The live conductor of a 5 kV, 3 A feedthrough: it receives a plug's pin in air and a push-on contact in vacuum. Datum is the jack's mouth.

- Plug pin: 1.32 to 1.37 mm, entering at 1.4. Hold the thinnest with at least 0.5 N. A rocking plug moves it 0.2 mm sideways; yield to that at about 1 N.
- Ceramic tube: 2.9 mm bore, from 5.1 to 32.1.
- Kovar cap: 2.47 mm hole, from 34.5 to 35.9. Here your part is held and sealed, and the inside is open to air.
- Vacuum contact: fits 2.4 mm and needs 6 mm beyond the cap.

The finished joint passes through a furnace at about 820 °C; bakes then reach 450 °C. Axial load is 27 N. Supply 1,000 a year.

After 820 °C any spring temper is gone, so the contact must work soft. I use 304 stainless ground wire, turned, drilled and nickel-plated, in one piece 41.5 mm long. That leaves 7 mm free in vacuum, including a round tip.

The air end has a blind 1.5 mm hole, 11.7 mm deep, so no leak path runs through the pin. Wire erosion slits it into two fingers 11.4 mm long. They are closed after the furnace to 1.23 ± 0.01 mm. Each presses with about 1.3 to 2.4 N, which holds the thinnest pin with about 0.8 N at a friction of 0.3. The stress is at most about 167 MPa, below the soft steel's yield of about 205. The slit is cut as a wedge and closes to an even 0.35 mm.

Behind the socket a 1.4 mm neck lets it move about 0.2 mm for 1 N. The neck ends at 33.9, so the cap's hole meets the full 2.4 mm.

The part in build123d (millimetres):

```python
"""Centre pin. Solid through the seal; the air end is drilled and slit in a wedge, which closes to an even slit.

Heights are from the pin's air end, which lies 1.4 inside the jack's mouth.
"""

from build123d import *

PIN_D = 2.4
PIN_L = 41.5
SLIT_W = 0.35
GRIP_D = 1.23  # the mouth, held to +-0.01 by gauge pins: each finger presses with 1.3 to 2.4 N
SOCKET_D, SOCKET_MOUTH_D = 1.5, 1.75  # as drilled
SOCKET_L, FINGER_L = 11.7, 11.4  # long enough to spring back when annealed
NECK_D, NECK_FROM, NECK_TO = 1.4, 23, 32.5  # lets the socket follow a rocking plug, 0.2 for 1 N
FINGER_SET = (SOCKET_D - GRIP_D) / 2
STANDING = (Align.CENTER, Align.CENTER, Align.MIN)
closed = FINGER_SET

with BuildSketch(Plane.YZ) as slit:
    mouth = SLIT_W / 2 + FINGER_SET - closed
    Polygon((-mouth, 0), (mouth, 0), (SLIT_W / 2, FINGER_L), (-SLIT_W / 2, FINGER_L), align=None)
with BuildPart() as finger:
    with BuildSketch(Plane.XY.offset(FINGER_L)):
        Circle(PIN_D / 2)
        Circle(SOCKET_D / 2, mode=Mode.SUBTRACT)
        Rectangle(2 * PIN_D, PIN_D, align=(Align.CENTER, Align.MIN), mode=Mode.INTERSECT)
    lean = Vector(0, -closed, -FINGER_L)
    extrude(amount=lean.length, dir=lean.normalized())
    extrude(slit.sketch, PIN_D, both=True, mode=Mode.SUBTRACT)
    with Locations((0, -closed, 0)):
        Cone(SOCKET_MOUTH_D / 2, 0, SOCKET_MOUTH_D / 2, align=STANDING, mode=Mode.SUBTRACT)
with BuildPart() as pin:
    with BuildSketch(Plane.XY.offset(FINGER_L)):
        Circle(PIN_D / 2)
    extrude(amount=PIN_L - PIN_D / 2 - FINGER_L)
    with Locations((0, 0, PIN_L - PIN_D / 2)):
        Sphere(PIN_D / 2, arc_size1=0, align=STANDING)
    with BuildSketch(Plane.XZ), Locations((PIN_D / 2, (NECK_FROM + NECK_TO) / 2)):
        SlotOverall(NECK_TO - NECK_FROM, PIN_D - NECK_D, rotation=90)
    revolve(axis=Axis.Z, mode=Mode.SUBTRACT)
    with Locations((0, 0, FINGER_L)):  # the hole ends in the drill's point, drawn flat
        Cylinder(SOCKET_D / 2, SOCKET_L - FINGER_L, align=STANDING, mode=Mode.SUBTRACT)
    with PolarLocations(0, 2):
        add(finger.part)

result = pin.part
```
